The steering servo of a small car has to be mounted lying down, with its shaft pointing aft. The datum is the front face of the servo's ears, on the car's centreline, at the top of the chassis plate.

**Servo:** body 40.4 mm wide, from 4.5 to 24.5 mm high, reaching 26.5 mm forward. The ears have four M3 holes, 48 mm apart across and 10 mm apart in height, centred 14.5 mm up. A 300 mm lead leaves near the front of the body and needs to be stowed.

**Plate:** four 3.2 mm holes, 9.5 and 19 mm forward and 25.5 mm either side. The plate ends 52.5 mm forward.

**Room:** 32 mm either side, but only 30.4 mm above a height of 24 mm.

**Load:** with a wheel blocked, the steering link pulls 150 N sideways, 27.5 mm behind the datum and about 31 mm up. This happens occasionally. 2,000 a year.

Two upright ears and a base can come from one blank, so this is 2 mm aluminium, laser cut and bent. The ears stand 41 mm apart and give the servo's body 0.3 mm a side. They are 25 mm high and reach 30 mm from the centreline, inside the narrow upper room.

The sideways pull twists the servo: 150 × 27.5 / 48 = 86 N forward on one ear and aft on the other. An ear bending freely would see 86 × 13.5 / 6.3 = 184 MPa at its bend, close to the sheet's yield. The servo's stiff body holds both ears upright and lowers that, but the blocked-wheel case needs a test.

In front, a guard 43 mm wide and 27 mm high covers the servo's end. Its inner face is 31 mm forward, which leaves 4.5 mm for the lead, and the spare lead is wound round it. Of the guard's ten 3 mm holes, the lowest lie close to the bend and are drilled after bending.

CAD program (build123d, mm):

```python
"""Servo bracket. A cradle: two ears for the servo behind, a perforated guard in front."""

from math import dist
from build123d import *

SHEET = 2
M3_CLEAR = 3.2
SERVO_Z = 14.5
EAR_HOLES = (48, 10)
CRADLE_L, CRADLE_BEND_R, CRADLE_HALF, CRADLE_GAP_HALF = 33, 2, 30, 20.5
CRADLE_EAR_H, WING_L, CRADLE_R = 25, 23.5, 3
CRADLE_RELIEF = 1
CRADLE_BOLTS_X, CRADLE_BOLTS_Y = (9.5, 19), 25.5
GUARD_HALF, GUARD_H, GUARD_HOLE_Z, GUARD_PITCH, GUARD_HOLE_D = 21.5, 27, 13.5, 7.2, 3


def both_sides(points):
    return [(x, side * y) for x, y in points for side in (-1, 1)]


def corners(sketch, points):
    return [v for v in sketch.vertices() if any(dist((v.X, v.Y), p) < 0.01 for p in points)]


EAR_BOLTS = [(y * EAR_HOLES[0] / 2, SERVO_Z + z * EAR_HOLES[1] / 2) for y in (-1, 1) for z in (-1, 1)]
GUARD_HOLES = [((k - 2.5) * GUARD_PITCH, GUARD_HOLE_Z) for k in range(6)] + [(y * GUARD_PITCH, GUARD_HOLE_Z + z * GUARD_PITCH) for z in (1, -1) for y in (-1.5, 1.5)]

bend = SHEET + CRADLE_BEND_R
with BuildPart() as bracket:
    with BuildSketch() as base:
        half = [(bend + CRADLE_RELIEF, CRADLE_GAP_HALF), (bend, CRADLE_GAP_HALF), (bend, CRADLE_HALF), (WING_L, CRADLE_HALF), (WING_L, GUARD_HALF), (CRADLE_L - bend, GUARD_HALF)]
        Polygon(*[(x, -y) for x, y in half], *half[::-1], align=None)
        fillet(corners(base, both_sides([(WING_L, CRADLE_HALF)])), CRADLE_R)
        fillet(corners(base, both_sides([(WING_L, GUARD_HALF)])), SHEET / 2)
        with Locations(*both_sides([(x, CRADLE_BOLTS_Y) for x in CRADLE_BOLTS_X])):
            Circle(M3_CLEAR / 2, mode=Mode.SUBTRACT)
    extrude(amount=SHEET)
    ends = bracket.faces().filter_by(Axis.X).group_by(Axis.X)
    for face in ends[0]:
        revolve(face, Axis((bend, 0, bend), (0, 1, 0)), 90)
    revolve(ends[-1], Axis((CRADLE_L - bend, 0, bend), (0, -1, 0)), 90)
    with BuildSketch(Plane.YZ) as ears:
        with Locations(*[(side * (CRADLE_HALF + CRADLE_GAP_HALF) / 2, (bend + CRADLE_EAR_H) / 2) for side in (-1, 1)]):
            Rectangle(CRADLE_HALF - CRADLE_GAP_HALF, CRADLE_EAR_H - bend)
        fillet(corners(ears, [(side * CRADLE_HALF, CRADLE_EAR_H) for side in (-1, 1)]), CRADLE_R)
        with Locations(*EAR_BOLTS):
            Circle(M3_CLEAR / 2, mode=Mode.SUBTRACT)
    extrude(amount=SHEET)
    with BuildSketch(Plane.YZ.offset(CRADLE_L - SHEET)) as guard:
        with Locations((0, (bend + GUARD_H) / 2)):
            Rectangle(2 * GUARD_HALF, GUARD_H - bend)
        fillet(guard.vertices().group_by(Axis.Y)[-1], CRADLE_R)
        with Locations(*GUARD_HOLES):
            Circle(GUARD_HOLE_D / 2, mode=Mode.SUBTRACT)
    extrude(amount=SHEET)

result = bracket.part
```
